Air has to get from a silicone tube, 4 mm bore, into a soft PVC bellows, through an ABS bracket that anchors the bellows. Take the bracket's front face as zero. It has two end walls, each 1.8 mm thick, from 0 to -1.8 and from -15.2 to -17, each with a 10.6 mm hole on one axis. The bellows' neck comes in through the front hole. It is 10 mm outside and 9 mm inside, and ends 4.5 mm behind the face.

At 120 kPa the bellows pushes back with 16 N; under vacuum it pulls forward with 8 N. Soft PVC creeps, so don't rely on its grip. The joints needn't come apart. Five per glove makes 150,000 a year.

The nipple is ABS, like the bracket, so it can be cemented there, and solvent cement also bonds it to PVC. It is injection-moulded with a core pin from each end.

From the rear it has a 7 mm barb with a 5 mm crest for the tube, then a flange 12.4 mm across that stops against the rear wall and takes the vacuum's pull. Against the push under pressure I count only the cement in the rear wall: 16 N over 10.5 x 3.14 x 1.8 = 59 mm² is 0.3 MPa.

The body is 10.5 mm across and carries three shallow grooves between the walls. At -5.5 it steps down to a plain spigot of 8.95 mm. A barb there would lose its hold as the PVC creeps; a smooth spigot gives the cement about 5 mm of lap.

The bore is 2 mm in the barb and opens to between 6 and 6.5 mm in the body, which keeps the thick part hollow.

The model, in build123d:

```python
"""Inlet nipple. Runs through the root bracket, from the tube's barb into the first neck of the bellows."""

import math
from build123d import *

DRAFT, LEAD_IN = 1, 0.3
SLOPE = math.tan(math.radians(DRAFT))
NECK_BORE = 9
BRACKET_L = 17
NIPPLE_D, NIPPLE_FLANGE_D, NIPPLE_FLANGE_T, NIPPLE_BORE, NIPPLE_GROOVES = 10.5, 12.4, 1.2, 6.5, (7.5, 10, 12.5)
NIPPLE_SHOULDER, NIPPLE_NOSE, NIPPLE_NECK = 5.5, 6, NECK_BORE - 0.05  # a plain spigot, onto which the first neck is bonded with ABS-to-PVC solvent cement
BARB_L = 7
BARB_D = 4.2
BARB_CREST = 5
BARB_TIP = 3.9
BARB_BORE = 2
BARB_CONE = 3.5


def lathed(points):
    """Half a section through a round piece along x, from (x, diameter)."""
    return Face(Wire.make_polygon([(x, d / 2) for x, d in points]))


def barb(root, way=1):
    """The outside of a barb for tube of 4 mm bore, from its root to its tip."""
    return [(root + way * x, d) for x, d in ((0, BARB_D), (BARB_L - BARB_CONE, BARB_D), (BARB_L - BARB_CONE, BARB_CREST), (BARB_L, BARB_TIP))]


NIPPLE_ROOT = -BRACKET_L - NIPPLE_FLANGE_T

nose, lean = NIPPLE_NOSE - NIPPLE_SHOULDER, NIPPLE_D / 2 * SLOPE
grooves = [(-x + step, d) for x in NIPPLE_GROOVES[::-1] for step, d in ((-0.7, NIPPLE_D), (-0.4, NIPPLE_D - 1), (0.4, NIPPLE_D - 1), (0.7, NIPPLE_D))]
with BuildPart() as part:
    revolve(lathed([*barb(NIPPLE_ROOT, -1)[::-1], (NIPPLE_ROOT + lean, NIPPLE_FLANGE_D), (-BRACKET_L - lean / 2, NIPPLE_FLANGE_D), (-BRACKET_L, NIPPLE_D), *grooves,
                    (-NIPPLE_SHOULDER - lean, NIPPLE_D), (-NIPPLE_SHOULDER, NIPPLE_NECK), (nose - LEAD_IN, NIPPLE_NECK), (nose, NIPPLE_NECK - 2 * LEAD_IN), (nose, NIPPLE_BORE),
                    (1 - BRACKET_L, NIPPLE_BORE - 0.5), (-BRACKET_L, BARB_BORE), (NIPPLE_ROOT - BARB_L, BARB_BORE + 0.2)]), Axis.X)

result = part.part
```
